Finished connectors are set down in two trays that travel together under a gripper. This part joins the trays to the moving carriage.

Datum: centre of the carriage's top face, x along the travel.
- Carriage: 64 x 72 mm, with M4 threads at x ±26, y ±32.
- Trays: two, each 186 x 269 mm, side by side along x, lying flat on the part.
- Rails 10 mm wide hold the trays. They are fixed from above by M4 x 16 screws that reach 8.5 mm into this part, at (±130, ±140) and at x = 0 and ±197 with y = ±90.
- A fixed post stands at y = 149.
- The gripper may press down with 50 N as far out as x = 177, y = -134. Sag there must stay below 1 mm.
- To stop quickly, the part must weigh less than 4 kg.
- One per machine, 12 machines a year.

A flat plate does this. It is 404 x 290 mm, just enough for trays and rails, and its edge passes the fixed post with 4 mm to spare. In 9.53 mm aluminium it weighs 3.0 kg; steel of that thickness would weigh 8.8 kg.

For the sag I count only a strip as wide as the carriage is long, 64 mm, reaching 175 mm from the carriage's corner to the load. Under 50 N it bends about 0.3 mm, at 9 MPa.

The trays lie over the carriage screws, so those heads are sunk: 3.5 mm of metal stays under each, and the 4 mm head ends below the surface. The ten rail holes are tapped M4 right through. The 8.5 mm of screw stays inside the plate, so nothing sticks out below.

The outline is laser-cut with 5 mm corners, then drilled, tapped and counterbored. Broken edges and anodising suit a part that hands touch at every tray change.

The model, in CadQuery:

```python
"""Tray carrier. The centre of the carriage's top face, the brief's datum, lies at (0, 0, 43) here."""

import cadquery as cq

SIZE = 4  # all screws are M4
CLEARANCE = 4.5
COUNTERBORE = 8
PLATE_10 = 9.53
WIDE = 60  # width of the ball screw module
CARRIAGE_TOP = 43
CARRIAGE_HOLES = 52
CARRIAGE_GRIP = 3.5
CARRIER = (404, 290)  # about the carriage
FENCE = 10
LONG_FENCE_SCREWS = 2 * 130  # spacing along each long fence
CROSS_FENCE_SCREWS = 2 * 90  # spacing along each cross fence

length, width = CARRIER

carrier = (
    cq.Workplane("XY", origin=(0, 0, CARRIAGE_TOP))
    .rect(length, width)
    .extrude(PLATE_10)
    .edges("|Z")
    .fillet(5)
)

top = cq.Plane.XY(origin=(0, 0, CARRIAGE_TOP + PLATE_10))

# Clearance holes with their counterbores
carrier = (
    carrier.copyWorkplane(cq.Workplane(top))
    .rarray(CARRIAGE_HOLES, WIDE + 4, 2, 2)
    .cboreHole(CLEARANCE, COUNTERBORE, PLATE_10 - CARRIAGE_GRIP)
)

# Tapped holes for the long fences, through the plate
carrier = (
    carrier.copyWorkplane(cq.Workplane(top))
    .rarray(LONG_FENCE_SCREWS, width - FENCE, 2, 2)
    .hole(SIZE)
)

# Tapped holes for the cross fences: one at each end and one in the middle
carrier = (
    carrier.copyWorkplane(cq.Workplane(top))
    .rarray((length - FENCE) / 2, CROSS_FENCE_SCREWS, 3, 2)
    .hole(SIZE)
)

result = carrier
```
